Halfway between two end posts 852 mm apart, a third support has to carry a feeder plate 380 mm deep and 25 mm thick; the plate and its 52 feeders weigh an estimated 120 kg, of which up to 740 N comes down here. It stands on a flat base plate 113 mm below the feeder plate, and from the feeder plate's front edge (y = 0, inward) and the middle of its length (x = 0) it has room from x = -10 to 10 mm, in a slit of a cover, and from y = -1 to 170 mm, where a sheet that guides falling tape begins. At x = 0, y = 80 mm an M8 screw comes down through the feeder plate into a thread in the base plate. The feeders stick out 220 mm in front of the plate, the machine stands in a dry hall, and 120 posts are needed a year.

Without this post the feeder plate alone would sag as a simple beam by at least 5 x 1,180 x 852³/(384 x 69,000 x 4.95 x 10⁵) = 0.28 mm, and the feeders in the middle would present their parts lower.

The load itself is slight: 740 N on 18 x 160 mm is about 0.3 MPa. What counts is the height. I mill the post from 6061 plate and cut both bearing edges in one set-up, so that they are parallel and exactly 113 mm apart. It stays bare, which is enough in a dry hall.

It is a plain block 18 mm thick, which leaves 1 mm on either side in the cover's slit. It runs 160 mm inward from the plate's front edge, because the feeders overhang there and put their weight toward the front; it ends 10 mm before the tape's guide.

A single 9 mm hole runs down its middle. One long M8 screw through it clamps feeder plate, post and base plate together.

The part in FreeCAD (millimetres):

```python
"""Middle post, drawn in the machine's coordinates: the feeder plate's front edge lies at y = -900 (inward is +y), the base plate's top at z = 649."""

import FreeCAD as App
import Part
from FreeCAD import Vector

CLEARANCE = {3: 3.4, 4: 4.5, 5: 5.5, 6: 6.6, 8: 9, 10: 11, 16: 17.5}


def mid(span):
    return (span[0] + span[1]) / 2


BASE_Z = (110, 605)
DECK = BASE_Z[1]
SOLE_Y = (-910, -520)
SOLE_Z = (DECK, 649)
BANK_Y, BANK_Z = (-900, SOLE_Y[1]), (762, 787)
MID_POST_T, MID_POST_Y = 18, (BANK_Y[0], -740)
POST_SCREW_D, POST_SCREW_GRIP = 8, 123

post = Part.makeBox(
    MID_POST_T,
    MID_POST_Y[1] - MID_POST_Y[0],
    BANK_Z[0] - SOLE_Z[1],
    Vector(-MID_POST_T / 2, MID_POST_Y[0], SOLE_Z[1]),
)

# Clearance hole for the screw that passes through the part
hole = Part.makeCylinder(
    CLEARANCE[POST_SCREW_D] / 2,
    POST_SCREW_GRIP,
    Vector(0, mid(MID_POST_Y), SOLE_Z[1]),
)
post = post.cut(hole)

result = post
Part.show(result)
```
